We need a metal air connection in the rear face of a glass-filled nylon gripper body, 4,000 a year. An M5 fitting screws in from outside and seals with a flat gasket, 8 mm across, on the connection's face, which lies level with the body's rear face (the datum). Behind it, a 2.5 mm air passage starts 7 mm deep on the same axis. The body can be bored to suit, up to 10 mm across and no deeper than 7 mm. Air is at 7 bar, 5 to 60 °C. The joint to the plastic must stay tight when the plastic creeps, and the connection must neither turn with the fitting nor blow out. It goes in after the body is moulded.

Nylon creeps, so the press fit only holds and an O-ring does the sealing.

The holding part is 8.78 mm across and 4 mm long, for an 8.7 mm seat. That is 0.9% strain in the plastic, and a knurl adds bite against turning. Its outer face covers the 8 mm gasket. Behind it, a 7.9 mm spigot runs to 7 mm deep and carries a groove 1.5 mm wide for a 6.5 × 1 O-ring. In an 8.1 mm bore the ring has 0.8 mm of height, so it is squeezed by 20%. The air pushes with 0.7 × 51.5 = 36 N.

The M5 thread runs right through, which leaves 0.75 mm of wall under the groove. Free-cutting brass bar suits this: turned, knurled and tapped in one chucking, with the sealing face outward.

The part in build123d (millimetres):

```python
"""Port insert. A knurled body, and a spigot with the O-ring's groove. The knurl's crests bite 0.1 further, and aren't drawn. The fitting's gasket seals on its face at z = 0."""

from build123d import *

PORT_PRESS = 0.08
BREAK = 0.3  # lead-in chamfers
BORE_BREAK = 0.15  # lead-in of the thread
PORT_THREAD = 5
PORT_SEAT_D, PORT_BODY_L, PORT_L = 8.7, 4, 7  # the face takes a fitting's gasket of 8
RING_D = 6.5
RING_BORE, RING_AT, RING_GROOVE_W, RING_PLAY = 8.1, 4.8, 1.5, 0.2  # squeezes it by 20%
PORT_D = PORT_SEAT_D + PORT_PRESS
ON_BASE = (Align.CENTER, Align.CENTER, Align.MIN)

with BuildPart() as insert:
    for d, length in ((PORT_D, PORT_BODY_L), (RING_BORE - RING_PLAY, PORT_L)):
        Cylinder(d / 2, length, align=ON_BASE)
        chamfer(insert.faces().sort_by(Axis.Z)[-1].edges(), BREAK)
    with BuildSketch(Plane.XY.offset(RING_AT)):
        Circle(PORT_D / 2)
        Circle(RING_D / 2, mode=Mode.SUBTRACT)
    extrude(amount=RING_GROOVE_W, mode=Mode.SUBTRACT)
    with Locations(Plane.XY.rotated((180, 0, 0))):
        CounterSinkHole(PORT_THREAD / 2, PORT_THREAD / 2 + BORE_BREAK, PORT_L, 90)

result = insert.part
```
